A small winch winds a 0.8 mm braided cord, and this part is the drum it winds on. Measure from the face of the driving hub. The hub has a 4 H7 bore with 4.5 mm of free depth and an M3 set screw 2.5 mm inside. On the other side a 683 ball bearing (3 × 7 × 3 mm, inner ring 4.3 mm outside) sits from 13.6 to 16.6 mm, sunk in a 6.95 mm seat. The seat opens to 7.6 mm at the support's face, 12.5 mm from the hub. The cord leaves at 7.4 mm with up to 138 N sideways, and the drive gives at most 0.4 N m, and 150 rpm when it runs free. Behind the hub, the gearbox supports the shaft 18 mm from the hub's face. The stroke winds on 69 mm of cord, whose end must be anchored. Ten are needed a year.

Torque fixes the barrel: at 138 N, 0.4 N m allows a cord radius of 2.9 mm, which is a 5 mm barrel under 0.8 mm cord. The stroke is then 3.8 turns, about 3 mm of the 12.5 mm length.

I turn it from stainless 303, which machines freely. A 3.98 mm stub enters the hub, with a flat for the set screw. The gearbox takes 138 × 7.7 / 33 = 32 N. Over 17.5 mm that puts about 560 N mm on the flatted stub, or some 110 MPa. With the 0.4 N m of torque, some 35 MPa in shear at the same spot, that makes about 125 MPa, some 60% of the yield.

At the far end, a 6.4 mm flange lies flush in the support's face. The gap round it is 0.6 mm at most, less than the cord, so no turn can slip past. A 4.2 mm collar touches only the bearing's inner ring, and the journal is 3.005 mm for a light press fit. The cord is knotted through a 1.5 mm cross hole 10.5 mm from the hub.

CAD program (CadQuery, mm):

```python
"""Spool."""

import cadquery as cq

SHAFT_D = 4
SHAFT_FLAT = 1.5
BEARING_BORE = 3
BEARING_W = 3
JOURNAL_FIT = 0.005
SPOOL_D, SPOOL_L, SPOOL_STUB, SPOOL_FIT, SPOOL_COLLAR, SPOOL_CHAMFER = 5, 12.5, 4.3, 0.02, (4.2, 0.3), 0.3
SPOOL_FLANGE = (6.4, 0.8)  # it runs flush in the support's face, so that no turn can get past it
BEARING_SUNK = SPOOL_FLANGE[1] + SPOOL_COLLAR[1] + BEARING_W
KNOT_HOLE_D, KNOT_HOLE_Z, SPOOL_FLAT_Z = 1.5, -10.5, 0.5


def spool_profile():
    """(r, z) from the journal's end to the stub's end; z = 0 lies against the hub."""
    journal, stub = (BEARING_BORE + JOURNAL_FIT) / 2, (SHAFT_D - SPOOL_FIT) / 2  # for the 683 bearing and the hub's 4 H7
    barrel, flange, collar, c = SPOOL_D / 2, SPOOL_FLANGE[0] / 2, SPOOL_COLLAR[0] / 2, SPOOL_CHAMFER
    end, neck = -SPOOL_L - BEARING_SUNK, -SPOOL_L - SPOOL_FLANGE[1]
    return [(journal - c, end), (journal, end + c), (journal, end + BEARING_W), (collar, end + BEARING_W), (collar, neck), (flange, neck),
            (flange, -SPOOL_L), (barrel, -SPOOL_L), (barrel, 0), (stub, 0), (stub, SPOOL_STUB - c), (stub - c, SPOOL_STUB)]


profile = spool_profile()
spool = (
    cq.Workplane("XZ")
    .polyline([(0, profile[0][1]), *profile, (0, SPOOL_STUB)])
    .close()
    .revolve(360, (0, 0, 0), (0, 1, 0))
)

flat = cq.Workplane("XY", origin=(SHAFT_FLAT, 0, SPOOL_FLAT_Z)).box(
    SPOOL_D, 2 * SPOOL_D, SPOOL_STUB, centered=(False, True, False)
)
spool = spool.cut(flat)

# the cord's end is knotted through this hole
knot_hole = cq.Workplane("YZ", origin=(0, 0, KNOT_HOLE_Z)).circle(KNOT_HOLE_D / 2).extrude(SPOOL_D, both=True)
spool = spool.cut(knot_hole)

result = spool
```
